- Joins a frameless motor, a rear bearing and a brake to the back of a robot joint's reducer.
- Distances run rearward from the reducer's rear face; angles are about its axis.
- Reducer: pilot Ø129.96 × 2 mm; six M5 threads, 11 mm deep, on radius 72.5 at 30° and every 60°.
- Stator: Ø130, from 11 to 41 mm. Its windings, Ø125, end at 49 mm.
- Bearing: outer ring Ø100 × 10, from 51 to 61 mm. The reducer already centres the rotor.
- Brake: seats at 61 mm; M5 screws on radius 61 at 70°, 185° and 290°, reaching 8 mm past its seat.
- Motor leads: 3 mm bundle at radius 61.7, 120°.
- The whole drive enters through a Ø160 bore.
- Motor torque 16 N m peak, brake 10 N m; parts warm by up to 60 K.
- Needed: 300 a year.

Heat settles the material. Around a 130 mm steel stator, an aluminium housing would open by 130 × 11×10⁻⁶ × 60 = 0.09 mm, twice the bonding gap. Steel C45 grows with the stator.

The part is turned from tube, 159.6 mm outside and 61 mm long. One Ø130.04 bore fits over the reducer's pilot and takes the stator, which stops against a 1.3 mm shoulder. Stator and bearing seats are cut in one chucking, so they share an axis.

The rear wall is 10 mm thick, the bearing's width, and gives the brake screws full thread. Its bore is 0.02 mm larger than the bearing. The reducer fixes the rotor's axis, so a tight seat here would force a second one. The ring has only 0.01 mm of play each way, but the housing has 0.04 mm on the reducer's pilot. So the ring goes in with its bonding compound while the housing's six long screws are still loose. The housing settles round it, and the screws are tightened before the compound sets.

Six long screws run through the 14.8 mm side wall, with over 4 mm of steel on either side of each hole.

CAD program (CadQuery, mm):

```python
"""Large motor housing. The reducer's rear face is at z = -44, and rearward is -z."""

import math
import cadquery as cq

body, depth = 160, 44
stator, stack, winding = 130, 30, 8
bearing = (80, 100, 10)
case_m = 5
brake_circle, brake_m = 61, 5
BRAKE_ANGLES, SOCKET_ANGLE = (70, 185, 290), 120
CLEARANCE = {2: 2.4, 2.5: 2.9, 3: 3.4, 4: 4.5, 5: 5.5, 6: 6.6, 8: 9, 12: 13.5}


def polar(radius, angle):
    return radius * math.cos(math.radians(angle)), radius * math.sin(math.radians(angle))


stack_top = -depth - 3 - winding
stack_z = stack_top - stack
wall_z = stack_z - winding - 2
back = wall_z - bearing[2]
case_circle = (stator + body) / 4
brake_screws = [polar(brake_circle, a) for a in BRAKE_ANGLES]
lead = polar(stator / 2 - 3.3, SOCKET_ANGLE)

r, seat, race = body / 2 - 0.2, stator / 2 + 0.02, bearing[1] / 2 + 0.01
housing = (
    cq.Workplane("XZ")
    .polyline([(seat + 0.5, -depth), (r, -depth), (r, back + 0.8), (r - 0.8, back), (race + 0.4, back), (race, back + 0.4), (race, wall_z),
               (seat - 1.3, wall_z), (seat - 1.3, stack_z), (seat, stack_z), (seat, -depth - 0.5)])
    .close()
    .revolve(360, (0, 0, 0), (0, 1, 0))
)
housing = (
    housing.copyWorkplane(cq.Workplane("XY", origin=(0, 0, back)))
    .polarArray(case_circle, 30, 360, 6)
    .circle(CLEARANCE[case_m] / 2)
    .cutThruAll()
)
housing = (
    housing.copyWorkplane(cq.Workplane("XY", origin=(0, 0, back)))
    .pushPoints(brake_screws)
    .circle(brake_m / 2)
    .cutThruAll()
)
housing = (
    housing.copyWorkplane(cq.Workplane("XY", origin=(0, 0, back)))
    .pushPoints([lead])
    .circle(3.5 / 2)
    .cutThruAll()
)

result = housing
```
